The hold-down arch of a balancing machine is lowered over the rotor by hand and must latch by itself; its swinging hook, which falls shut by its own weight, needs a fixed catch on the support's front upright. With zero midway between the uprights, level with their tops, the hook hangs on a pin 184 mm to the front and 43 mm up, and when shut its lip reaches from 188 back to 180 mm with its upper face 13 mm up. The upright's top is 20 mm thick and spans 125 to 202 mm, with two M5 threads in the middle of its thickness at 138 and 157 mm, the arch's side plates are 9.8 mm apart, a jumping rotor pulls the hook up with 740 N, and 80 catches a year are needed.

To latch unaided, the arch must push its own hook aside. The catch's nose therefore slopes down toward the front at about 45°; the hook slides out over it and drops back beneath. The nose's underside is 14 mm up, 1 mm above the lip, and it overhangs the lip by 7.7 mm. The pull then acts almost straight below the hook's pin and doesn't swing it open.

The hook needs that 1 mm to drop home. With 0.3 mm the nose's lower front edge would be 29.93 mm from the hook's pin and the lip's face 30 mm, so the lip would swing past with only 0.07 mm, and laser-cut edges stray by 0.1 to 0.2 mm. With the underside at 14 mm the edge is 29.24 mm from the pin, which leaves 0.76 mm.

S355 plate of 10 mm is laser cut and ground to 9.5, to enter between the arch's plates. At its root the nose is 12 mm high: 740 x 8.2 / 228 = 27 MPa.

Two M5 screws hold the foot, which is 26 mm high and runs inward to 130 mm for leverage. The section at the outer screw's hole is the weakest, with 4 mm of thickness left: 740 x 27 / 451 = 44 MPa.

The part in CadQuery (millimetres):

```python
"""Catch lug, drawn lying on its side: from the brief's zero, x runs to the rear and y up; places named YS lie along x."""

import cadquery as cq

ARCH_KNEE_IN = (130, 98)
HOOK_PIN = (-184, 43)
HOOK_LIP_YS = (-4, 4)
HOOK_LIP_H = -30
HOOK_PLAY = 0.3
HOOK_SWING_PLAY = 1  # above the shut lip, which comes nearer to the nose's lower edge as it swings in
LUG_T, LUG_FOOT_H, LUG_SCREW_YS = 9.5, 26, (138, 157)
CLEAR = {3: 3.4, 4: 4.5, 5: 5.5, 6: 6.6, 8: 9, 10: 11, 12: 13.5, 16: 17.5}

nose, under = HOOK_PIN[0] + HOOK_LIP_YS[0] + HOOK_PLAY, HOOK_PIN[1] + HOOK_LIP_H + HOOK_SWING_PLAY
lug = (
    cq.Workplane("XY")
    .polyline([(-ARCH_KNEE_IN[0], 0), (-ARCH_KNEE_IN[0], LUG_FOOT_H), (nose + 10.5, LUG_FOOT_H), (nose, under + 2), (nose, under),
               (nose + 12, under), (nose + 12, 0)])
    .close()
    .extrude(LUG_T / 2, both=True)
    .edges(cq.selectors.NearestToPointSelector((nose + 12, under, 0)))
    .fillet(3)
)
screws = (
    cq.Workplane("XZ")
    .pushPoints([(-at, 0) for at in LUG_SCREW_YS])
    .circle(CLEAR[5] / 2)
    .extrude(-LUG_FOOT_H)
)

result = lug.cut(screws)
```
